This closes the slide-in battery pack of a toy quadcopter after the cell has been soldered. Datum: centre plane x 0; y from the inside of the pack's end plate; z 0 at the tray's rim.

- Tray: 24.4 wide to y 66.2, narrowing to 19.2 at y 71.2; walls 1.05. Side windows, 4.4 wide, at y 9.2, 35.2 and 63.5, z −3.1 to −1.45.
- Cell: soft lithium pouch, 20.5 wide, long edges rounded 2, top z −1.95, y 0.6 to 44.6; taped to the tray's floor.
- Charging board: top z −7.9, loose until this part holds it; free spots at x ±9.8, y 49.8 and x ±6.5, y 68.4. Lamp at x −7.2, y 62.5, to be seen.
- Sockets in open-topped wall notches: USB, right side, y 55.5, notch 8.2 wide, top z −5.4; power, in the nose, notch 6.2 wide, top z −3.9.
- Ribs in the aircraft pass at z 1.1.

Make 100,000 a year, to be closed without tools.

Ribs pass at 1.1 mm, so the lid is a flat ABS plate 0.9 mm thick, which leaves 0.2 mm to slide under them. It follows the tray's outline and narrows with its nose.

Six hooks, 4 mm wide with 0.5 mm barbs, snap into the side windows. The hooks are short and stiff, and the tray's thin walls spring aside instead. The plate is open above each barb, so the mould can form the barb from above without slides.

The cell has 0.8 mm of room on each side, and may be taped in against a wall. Square hooks that reach 0.95 mm below its top would then be pressed up to 0.6 mm into its pouch, which can short it and start a fire. So the hooks reach only 0.65 mm below the cell's top, and their inner corners are cut off at 45 degrees, which leaves a tip 0.3 mm thick. They clear the cell's rounded edges by at least 0.1 mm even when it lies against the wall. The shorter barbs have a steeper ramp, 32 degrees instead of 24, so the lid takes a firmer push, hook by hook.

Four posts, 1.6 mm at the tip, end 0.05 mm above the charging board and keep it down. Two tongues fill the wall notches above the sockets: the one over the power socket stops 0.05 mm short of it, and the one over the USB socket leaves 0.6 mm. A 2.5 mm hole shows the charging lamp.

The part in CadQuery (millimetres):

```python
"""Battery lid, drawn where it sits in the aircraft: the brief's y 0 is y -5.2 here, and its z 0 is z 34.1."""

import math
import cadquery as cq

THIN = 0.9
DRAFT = 1.0
PIN_DRAFT = 0.6
PACK_FACE_Y = -6.6
PACK_FACE_T = 1.4
PACK_TOP = 35
PACK_W, PACK_FRONT_Y, PACK_WALL = 12.2, 66, 1.05
PACK_NOSE_L = 5
PACK_NOSE_IN = 2.6
PARTITION_Y = 42.2
HOOK_YS, HOOK_W, HOOK_BARB, HOOK_ZS = (4, 30, 58.3), 4, 0.5, (31.5, 32.6)  # the lid's hooks
HOOK_TIP = 0.3  # the inner corner is cut off down to this, to clear a cell that lies against the wall
CHARGE_T = 0.8
CHARGE_Y = 52
CHARGE_Z = 25.4
USB_Y = 50.3
CHARGE_LAMP = (-7.2, 5.3)
SOCKET_W = 6
SOCKET_H = 4


def tan(angle):
    return math.tan(math.radians(angle))


def rib(x, y, width, length, tip, root, draft):
    """A rib: its outline holds at the tip and grows toward the root."""
    grow = 2 * (root - tip) * tan(draft)
    return (
        cq.Workplane("XY", origin=(x, y, tip))
        .rect(width, length)
        .workplane(offset=root - tip)
        .rect(width + grow, length + grow)
        .loft(ruled=True)
    )


def pins(d, points, tip, root, draft=PIN_DRAFT):
    """Bosses: d at the tip, growing toward the root."""
    height = root - tip
    cone = cq.Solid.makeCone(d / 2, d / 2 + height * tan(draft), height)
    return cq.Workplane("XY", origin=(0, 0, tip)).pushPoints(points).eachpoint(lambda loc: cone.moved(loc), True, combine=True)


def hook_notches():
    """The lid is open above each barb."""
    x0, x1 = PACK_W - PACK_WALL - 0.05, PACK_W + 1
    return (
        cq.Workplane("XY", origin=(0, 0, HOOK_ZS[1]))
        .pushPoints([(side * (x0 + x1) / 2, y) for y in HOOK_YS for side in (-1, 1)])
        .box(x1 - x0, HOOK_W, PACK_TOP + 1 - HOOK_ZS[1], centered=(True, True, False))
    )


def make_battery_lid():
    """Six hooks snap into the tray's side walls, which spring aside."""
    under, out = PACK_TOP - THIN, PACK_W - PACK_WALL - 0.05
    root = under + 0.5
    back = PACK_FACE_Y + PACK_FACE_T + 0.05
    plan = [
        (PACK_W, back),
        (PACK_W, PACK_FRONT_Y - PACK_NOSE_L),
        (PACK_W - PACK_NOSE_IN, PACK_FRONT_Y),
        (-PACK_W + PACK_NOSE_IN, PACK_FRONT_Y),
        (-PACK_W, PACK_FRONT_Y - PACK_NOSE_L),
        (-PACK_W, back),
    ]
    hook = [
        (out - HOOK_TIP, HOOK_ZS[0]),
        (out, HOOK_ZS[0]),
        (out + HOOK_BARB, HOOK_ZS[1] - 0.3),
        (out + HOOK_BARB, HOOK_ZS[1]),
        (out, HOOK_ZS[1]),
        (out, root),
        (out - THIN, root),
        (out - THIN, HOOK_ZS[0] + THIN - HOOK_TIP),
    ]
    posts = [(side * x, y) for side in (-1, 1) for x, y in ((9.8, PARTITION_Y + 2.4), (6.5, PACK_FRONT_Y - 2.8))]

    lid = cq.Workplane("XY", origin=(0, 0, under)).polyline(plan).close().extrude(THIN, taper=DRAFT)
    lid = lid.union(rib(PACK_W - 0.1 - PACK_WALL / 2 + 0.0, USB_Y, PACK_WALL, 8, CHARGE_Z + CHARGE_T + 3.1, root, 0.55)) if False else lid.union(
        rib(PACK_W - 0.1 - (PACK_WALL) / 2, USB_Y, PACK_WALL, 8, CHARGE_Z + CHARGE_T + 3.1, root, 0.55)
    )
    lid = lid.union(
        rib(0, PACK_FRONT_Y - 0.1 - PACK_WALL / 2, SOCKET_W, PACK_WALL, CHARGE_Z + CHARGE_T + SOCKET_H + 0.05, root, 0.55)
    )
    lid = lid.union(pins(1.6, posts, CHARGE_Z + CHARGE_T + 0.05, root))
    for y in HOOK_YS:
        right = cq.Workplane("XZ", origin=(0, y, 0)).polyline(hook).close().extrude(HOOK_W / 2, both=True)
        lid = lid.union(right).union(right.mirror("YZ"))
    lid = lid.cut(hook_notches())
    lamp = cq.Workplane("XY", origin=(CHARGE_LAMP[0], CHARGE_Y + CHARGE_LAMP[1], under - 1)).circle(2.5 / 2).extrude(THIN + 2)
    return lid.cut(lamp)  # shows the charging light


result = make_battery_lid()
```
